The upper link of a robot arm needs its middle: a hollow member between the shoulder's end piece and the elbow's. Leads run through it, and hose clamps go round it.

Both end pieces have a round spigot, 104.8 mm in diameter and 30 mm long, behind a shoulder 110 mm in diameter. The two shoulders face each other 400.7 mm apart. Each spigot has a radial hole for a 4 mm dowel, 15 mm from the shoulder. The dowels are driven in from outside once the parts are together; both point the same way and fix the angle between the two joints. They may not stand proud of 110 mm.

The worst moment is 433 N m, the shoulder drive's peak, in any direction. The link should bend by less than 3 mrad under it, as the tool is another 0.7 m away. Every gram is carried by the shoulder. We make 60 arms a year.

Bending in any direction calls for a round tube, and the 110 mm shoulders give its outside. Standard 6061-T6 tube, 110 × 3 mm, is sawn to 400.7 mm.

Under 433 N m it bends by 433,000 × 400.7 / (69,000 × 1.44 × 10⁶) = 1.7 mrad, inside the 3 mrad allowed. Stress is highest at the ends, where the wall is thinnest: 433,000 × 55 / (1.22 × 10⁶) = 20 MPa, and up to three times that beside a dowel's hole. Stiffness rules, not strength.

Drawn or extruded tube isn't round enough inside for a bonded joint. Both ends are therefore bored from 104 to 105 mm, which trues them and leaves 0.1 mm all round for adhesive. The bores run 31 mm deep, 1 mm past the spigots, so the tube seats on the shoulders. A short taper ends each bore without a sharp step.

One 4.1 mm hole, 15 mm from each end and on the same side, takes the dowel that clocks the joint while the adhesive sets.

CAD program (CadQuery, mm):

```python
"""Upper arm tube. z runs along it from the shoulder joint's axis: the tube begins at z = 130, on the shoulder's end piece, and ends at 530.7, on the elbow's. Its dowel holes are on -x."""

import cadquery as cq

UPPER_ARM = 612.7
UPPER_TUBE = 110
TUBE_WALL = 3
TUBE_LAP = 30
TUBE_SKIM = 1
PIN_PLAY = 0.1
LARGE_STUB = 90
MEDIUM_STUB = 72

CONES = {"large": 40, "medium": 10}
UPPER_TUBE_Z = (LARGE_STUB + CONES["large"], UPPER_ARM - MEDIUM_STUB - CONES["medium"])
UPPER_PINS = [(0, z) for z in (UPPER_TUBE_Z[0] + TUBE_LAP / 2, UPPER_TUBE_Z[1] - TUBE_LAP / 2)]


def tube_seat(tube, z, way):
    """The bored lap at a tube's end, as points of its half section from inside outward."""
    raw = tube / 2 - TUBE_WALL
    seat = raw + TUBE_SKIM / 2
    return [(raw, z - way * (TUBE_LAP + 1.5)), (seat, z - way * (TUBE_LAP + 1)), (seat, z - way * 0.5), (seat + 0.5, z)]


low, top = UPPER_TUBE_Z
tube = (
    cq.Workplane("XZ")
    .polyline([*tube_seat(UPPER_TUBE, low, -1), (UPPER_TUBE / 2, low), (UPPER_TUBE / 2, top), *tube_seat(UPPER_TUBE, top, 1)[::-1]])
    .close()
    .revolve(360, (0, 0, 0), (0, 1, 0))
)
pins = (
    cq.Workplane("YZ", origin=(-UPPER_TUBE / 2 - 1, 0, 0))
    .pushPoints(UPPER_PINS)
    .circle((4 + PIN_PLAY) / 2)
    .extrude(9)
)

result = tube.cut(pins)
```
